Inside a robot's forearm, a long shaft takes the drive from a motor behind the elbow to the wrist. It runs inside another turning tube. Datum: the inner end of the rear socket, with lengths counted forward.

- Rear socket: 0 to 42 mm, internal spline of module 0.8 with 27 teeth. An M4 set screw enters it at 36 mm.
- Front socket: same spline, toothed from 979 to 995 mm, floor at 999. The wrist is pushed on blind.
- The surrounding tube, of steel and 38 mm outside, has a honed, greased bore of 28 mm from 45 to 972 mm. A slit guide ring, 24 mm in the bore, 27.9 outside and 10 wide, can ride in it.
- Torque 24 N m, reversing; up to 3,000 rpm.
- 300 a year.

Whirling decides this shaft, not strength. A tube 25 mm outside and 15 inside, held about 965 mm apart, whirls near 3,750 rpm, too close to 3,000. So a groove at mid-length, 24 mm in diameter and 10.2 wide, holds the guide ring. The surrounding tube bends too, so the two whirl together; with that support the estimate is 5,900 rpm. The 25 mm outside leaves 1.5 mm all round in the tube.

The shaft is 991 mm long, with 4 mm left at each end. Each spline is 26 mm long, followed by a 12 mm relief in which the hob runs out. The rear relief also takes the set screw's point, which keeps the shaft from creeping forward.

The reliefs are the weakest place, 19.5 mm over the 15 mm bore. There 24 N m gives 25 MPa of shear, little for 42CrMo4. Drawn tube is turned at the ends, the splines are hobbed, and the ring's groove is plunge-ground.

CAD program (build123d, mm):

```python
"""Twist shaft. Z runs forward; the brief's datum lies at z = -87."""

import math
from collections import namedtuple
from build123d import *

Z = Vector(0, 0, 1)
TIGHT = 0.04
STEP = 0.5  # lead-in of turned pieces
Teeth = namedtuple("Teeth", "module count backlash")
BEND_SPLINE = Teeth(0.8, 43, 0)
TWIST_SPLINE = Teeth(0.8, 27, 0)


def tip(teeth):
    return teeth.module * (teeth.count + 2)


LongShaft = namedtuple("LongShaft", "start end spline d bore pilot")
BEND_SHAFT = LongShaft(-42, 885, BEND_SPLINE, 38, 28, 36.5)
TWIST_SHAFT = LongShaft(-83, 908, TWIST_SPLINE, 25, 15, 0)
SPLINE_LENGTH = 26
SPLINE_RELIEF = 12
SHAFT_PILOT = 30
STEADY, STEADY_X = (24, BEND_SHAFT.bore - 0.1, 10), 408  # bore, outside, width


def shape(corners):
    """A face through corners (x, y) or (x, y, radius)."""
    points, edges, ends = [Vector(*c[:2]) for c in corners], [], []
    for k, corner in enumerate(corners):
        before, after = (points[k - 1] - points[k]).normalized(), (points[(k + 1) % len(points)] - points[k]).normalized()
        back = corner[2] / math.tan(math.radians(before.get_angle(after)) / 2) if corner[2:] else 0
        ends.append((points[k] + before * back, points[k] + after * back))
        if back:
            edges.append(Edge.make_tangent_arc(ends[k][0], -before, ends[k][1]))
    edges += [Edge.make_line(a[1], b[0]) for a, b in zip(ends, ends[1:] + ends[:1]) if (a[1] - b[0]).length > 1e-6]
    face = Face(Wire(edges))
    return face if face.normal_at().Z > 0 else -face


def section(corners):
    """A half section (radius, z) to revolve about Z."""
    return shape(corners).moved(Plane.XZ.location)


def steps(start, runs):
    """(radius, z) along runs (diameter, end) and cones (diameter, diameter, end)."""
    points = []
    for run in runs:
        points += [p for p in ((run[0] / 2, start), (run[-2] / 2, run[-1])) if p not in points[-1:]]
        start = run[-1]
    return points


def turned_corners(start, outside, inside, lead=STEP):
    """The half section of a turned piece, anticlockwise, with a lead-in on each square edge."""
    inner, end = steps(start, inside), outside[-1][-1]
    if not inner or inner[-1][1] < end:
        inner += [(0, inner[-1][1] if inner else start), (0, end)]
    points, corners = [Vector(*p) for p in steps(start, outside) + inner[::-1]], []
    for before, point, after in zip(points[-1:] + points, points, points[1:] + points[:1]):
        a, b = before - point, after - point
        size = min(lead, a.length / 3, b.length / 3) if point.X and abs(a.dot(b)) < 1e-6 and a.cross(b).Z < 0 else 0
        corners += [point + a.normalized() * size, point + b.normalized() * size] if size else [point]
    return [(p.X, p.Y) for p in corners]


def turned(*sizes):
    return section(turned_corners(*sizes))


def flank(teeth, radius):
    """Half the angle of a tooth gap at this radius: 20 degree involute."""
    pitch, angle = teeth.module * teeth.count / 2, math.radians(20)
    roll = math.acos(min(1, pitch * math.cos(angle) / radius))
    return (math.pi * teeth.module / 2 + teeth.backlash) / (2 * pitch) + math.tan(roll) - roll - (math.tan(angle) - angle)


def polar(radius, angle):
    return Vector(radius * math.cos(angle), radius * math.sin(angle))


def tooth_gap(teeth):
    """The gap that the hob cuts on +X."""
    m, pitch = teeth.module, teeth.module * teeth.count / 2
    foot = max(pitch - 1.25 * m, pitch * math.cos(math.radians(20)))
    radii = (foot, pitch, pitch + 1.2 * m)
    left, right = ([polar(r, side * flank(teeth, r)) for r in radii] for side in (1, -1))
    root = [polar(pitch - 1.25 * m, side * flank(teeth, foot)) for side in (1, -1)]
    inner = [left[0], *(root if foot > pitch - 1.25 * m else []), right[0]]
    edges = [Edge.make_three_point_arc(*left), Edge.make_three_point_arc(*right), Edge.make_line(left[2], right[2]), *map(Edge.make_line, inner, inner[1:])]
    return Face(Wire(edges))


def tooth_gaps(teeth, z):
    gap = tooth_gap(teeth)
    return [gap.moved(Pos(0, 0, z) * Rot(0, 0, 360 * k / teeth.count)) for k in range(teeth.count)]


def grooved_piece(sizes, grooves):
    """grooves: (diameter of the rim, diameter of the floor, from, to)."""
    with BuildPart() as piece:
        revolve(turned(*sizes))
        for rim, floor, start, end in grooves:
            add(ring(*sorted((2 * rim - floor, floor)), start, end), mode=Mode.SUBTRACT)
    return piece.part


def hobbed(blank, teeth, z0, z1):
    with BuildPart() as gear:
        add(blank)
        extrude(tooth_gaps(teeth, z0), z1 - z0, dir=Z, mode=Mode.SUBTRACT)
    return gear.part


def neck(spline):
    return spline.module * (spline.count - 2.6)


def shaft_sizes(shaft):
    start, end, spline, d, bore, pilot = shaft
    reach = SPLINE_LENGTH + SPLINE_RELIEF
    seat = [(tip(spline), pilot + TIGHT, start + reach + 1), (pilot + TIGHT, start + reach + SHAFT_PILOT)] if pilot else []
    return start, [(tip(spline), start + reach), *seat, (d, end - reach), (tip(spline), end)], [(bore, end)]


def shaft_reliefs(shaft):
    """The grooves that the hob runs out in."""
    return [(tip(shaft.spline), neck(shaft.spline), z, z + SPLINE_RELIEF) for z in (shaft.start + SPLINE_LENGTH, shaft.end - SPLINE_LENGTH - SPLINE_RELIEF)]


def long_shaft(shaft):
    rear = hobbed(grooved_piece(shaft_sizes(shaft), shaft_reliefs(shaft)), shaft.spline, shaft.start, shaft.start + SPLINE_LENGTH)
    return hobbed(rear, shaft.spline, shaft.end - SPLINE_LENGTH, shaft.end)


STEADY_GROOVE = (STEADY_X - 0.1, STEADY_X + STEADY[2] + 0.1)


def ring(bore, outside, z0, z1):
    with BuildPart() as part:
        revolve(section([(bore / 2, z0), (outside / 2, z0), (outside / 2, z1), (bore / 2, z1)]))
    return part.part


with BuildPart() as shaft:
    add(long_shaft(TWIST_SHAFT))
    add(ring(STEADY[0], TWIST_SHAFT.d + 1, *STEADY_GROOVE), mode=Mode.SUBTRACT)

result = shaft.part
```
